- Job: lead the sound of two small speakers to the slots in a robot's chest, so that it doesn't get lost inside the body.
- Datum: the midpoint between the two cones, on the speakers' common front plane.
- Speakers: cones 36 mm across, 25 mm to either side of the datum. Each sits in the middle of a flat front 44 mm wide, which ends 21 mm above the datum and 53 mm below it.
- A foam seal lies between speakers and duct, 1.35 mm thick when squeezed.
- Chest shell: its curved inner face is about 20 mm ahead of the datum at the centre and 16 mm ahead at 47 mm to either side.
- Chest openings: two level slots, 38 × 11 mm, 24 mm to either side and 8 mm above the datum.
- The duct stays with the chest when that is taken off; the speakers stay on the frame.
- No load beyond the seal's pressure. 100 a year.

One end must be flat for the seal, and the other must fit a curved shell closely enough to be bonded. Powder printing in PA12 gives that curved end without a tool, and the walls need no draft.

The duct is a block 94 mm wide and 42 mm high with two straight channels of 38 × 36 mm, one before each cone. The channels are as high as the cones and a little wider, so nothing covers them, and both chest slots open into them.

The outer walls are 3 mm thick, enough to carry the foam and a line of glue. A 12 mm web between the channels keeps left and right apart and adds bonding surface in the middle.

The front end follows the shell's inside with 0.15 mm left for glue, so the duct is about 18 mm long at the centre and shorter at its sides.

CAD program (CadQuery, mm):

```python
"""Speaker duct. It leads the sound from the two cones to the slots in the chest.

The origin is the robot's, on the floor: z is up, the front looks toward -y, and the brief's datum lies at (0, -49, 955.28)."""

import math
import cadquery as cq

SIDES = (1, -1)
BODY_ROWS = (
    (215, 251, 199, 200, 3.15, 1.65, 0, 0, 13), (290, 208, 174, 167, 3, 1.65, 0, 0, 8), (360, 170, 152, 138, 2.7, 1.7, 0, 0, 3),
    (430, 135, 129, 111, 2.45, 1.8, 0, 0, 1), (500, 108, 107, 90, 2.3, 1.95, 0, 0, 0), (580, 96, 92, 85, 2.25, 2.05, 0, 0, 0),
    (660, 105, 87, 92, 2.25, 2.1, 0, 0, 0), (740, 121, 87, 103, 2.3, 2.1, 0, 0, 0), (820, 134, 86, 111, 2.35, 2.2, 0, 0, 0),
    (880, 133, 80, 106, 2.4, 2.2, 0, 0, 0), (930, 116, 73, 96, 2.4, 2.2, 0, 0, 0), (975, 110, 72, 92, 2.45, 2.3, 0, 0, 0),
    (1040, 128, 77, 95, 2.7, 2.6, 0, 0, 0), (1110, 151, 74, 98, 3.2, 3, 0, 0, 0), (1160, 162, 64, 95, 3.6, 3.2, 0, 0, 0),
    (1189, 168, 54, 84, 3.7, 3.2, 0, 0, 0), (1206, 165, 46, 73, 3.5, 3.1, 0, 0, 0), (1217, 148, 41, 63, 3.2, 3, 0, 0, 0),
    (1225, 114, 36, 52, 3, 2.8, 0, 0, 0), (1230, 62, 29, 38, 2.6, 2.6, 0, 0, 0))
FORM_DRAFT = 3.5
SHELL_WALL = 3
BOND = 0.15
WAIST_Z = 885
THIN = 2.28
FORMERS = {"Hem": (262, -150, 148), "Hip": (815, -66, 94), "Waist": (900, -54, None)}  # underside, front flange, rear flange
SPEAKER, SPEAKER_X, SPEAKER_Y = (44, 22, 74), 25, -38
GASKET_T = 2
GASKET_SQUEEZE = 0.65


def faired(rows, count):
    """Rows at even steps on natural splines through the given ones."""
    steps = [math.hypot(b[0] - a[0], max(abs(b[i] - a[i]) for i in (1, 2, 3))) for a, b in zip(rows, rows[1:])]
    rates = [[(v - u) / h for u, v in zip(a, b)] for a, b, h in zip(rows, rows[1:], steps)]
    slopes = [*rates, rates[-1]]
    for _ in range(30):
        for k in range(len(rows)):
            spans = [(j, other) for j, other in ((k - 1, k - 1), (k, k + 1)) if 0 <= j < len(steps)]
            slopes[k] = [sum((3 * rates[j][i] - slopes[o][i]) / steps[j] for j, o in spans) / sum(2 / steps[j] for j, _ in spans) for i in range(len(rows[0]))]
    run, out = [0], []
    for step in steps:
        run.append(run[-1] + step)
    for s in (run[-1] * i / (count - 1) for i in range(count)):
        k = min(sum(r <= s for r in run), len(steps)) - 1
        t, h = (s - run[k]) / steps[k], steps[k]
        out.append([(1 + 2 * t) * (1 - t) ** 2 * a + t * (1 - t) ** 2 * h * p + t * t * (3 - 2 * t) * b + t * t * (t - 1) * h * q
                    for a, b, p, q in zip(rows[k], rows[k + 1], slopes[k], slopes[k + 1])])
    return out


def ring(row, around, draft=0):
    """Points round one section, beginning in the middle of the back. Front and back lean in from the side seams by draft."""
    z, half, front, back, full_front, full_back, x, y, hollow = row
    points = []
    for turn in (2 * math.pi * k / around for k in range(around)):
        u, v = -math.sin(turn), math.cos(turn)
        full = full_back if v > 0 else full_front
        r = (abs(u) ** full + abs(v) ** full) ** (-1 / full)
        dip = hollow * math.exp(-(half * r * u / 75) ** 4) * (v < 0)
        deep = (back if v > 0 else front) * r * v
        points.append(cq.Vector(x + (half - abs(deep) * math.tan(math.radians(draft))) * r * u, y + deep + dip, z))
    return points


def meridians(rows, inset):
    """Lines from the bottom to the top of a skin, moved inward square to it by inset."""
    around = 48
    rings = [ring(row, around, FORM_DRAFT) for row in faired(rows, 20 * len(rows))]
    lines = []
    for i in range(around):
        outward = [(r[(i + 1) % around] - r[i - 1]).cross(rings[min(k + 1, len(rings) - 1)][i] - rings[max(k - 1, 0)][i]).normalized() for k, r in enumerate(rings)]
        lines.append([r[i] - n * inset for r, n in zip(rings, outward)])
    return lines


def contour(lines, z):
    """The closed outline of a skin at the height z."""
    points = []
    for line in lines:
        k = min(max(sum(p.z <= z for p in line), 1), len(line) - 1)
        a, b = line[k - 1], line[k]
        points.append(a + (b - a) * ((z - a.z) / (b.z - a.z)))
    # front and back meet at the side seams
    q = len(points) // 4
    points[q], points[3 * q] = (cq.Vector(points[i].x, 0, z) for i in (q, 3 * q))
    runs = (points[q:3 * q + 1], points[3 * q:] + points[:q + 1])
    return cq.Wire.assembleEdges([cq.Edge.makeSpline(run, parameters=[float(i) for i in range(len(run))]) for run in runs])


def skin(rows, inset, low, count):
    """The smooth solid inside a skin, from low to the top, less a wall of inset."""
    lines = meridians(rows, inset)
    high = rows[-1][0] - inset
    heights = [sum(p.z for p in level) / len(lines) for level in zip(*lines)]
    heights = [low, *(z for z in heights if low + 0.1 < z < high - 0.1), high]
    picks = [divmod(i * (len(heights) - 1) / (count - 1), 1) for i in range(count - 1)]
    levels = [heights[int(k)] * (1 - t) + heights[int(k) + 1] * t for k, t in picks] + [high]
    return cq.Solid.makeLoft([contour(lines, z) for z in levels])


CHEST_SECTIONS = 40

SPEAKER_SEAL = (0, SPEAKER_Y - SPEAKER[1] / 2 + GASKET_SQUEEZE, FORMERS["Waist"][0] + THIN + SPEAKER[2] - 21)

seat = cq.Workplane("XZ", origin=SPEAKER_SEAL).workplane(offset=GASKET_T)
openings = (
    seat.pushPoints([(s * SPEAKER_X, 0) for s in SIDES])
    .rect(SPEAKER[0] - 6, 36)
    .extrude(40)
    .edges("|Y")
    .fillet(3)
)
chest = cq.Workplane(obj=skin(BODY_ROWS, SHELL_WALL + BOND, WAIST_Z, CHEST_SECTIONS))

duct = (
    seat.rect(2 * SPEAKER_X + SPEAKER[0], 42)
    .extrude(40)
    .edges("|Y")
    .fillet(5)
    .cut(openings)
    .intersect(chest)
)

result = duct
```
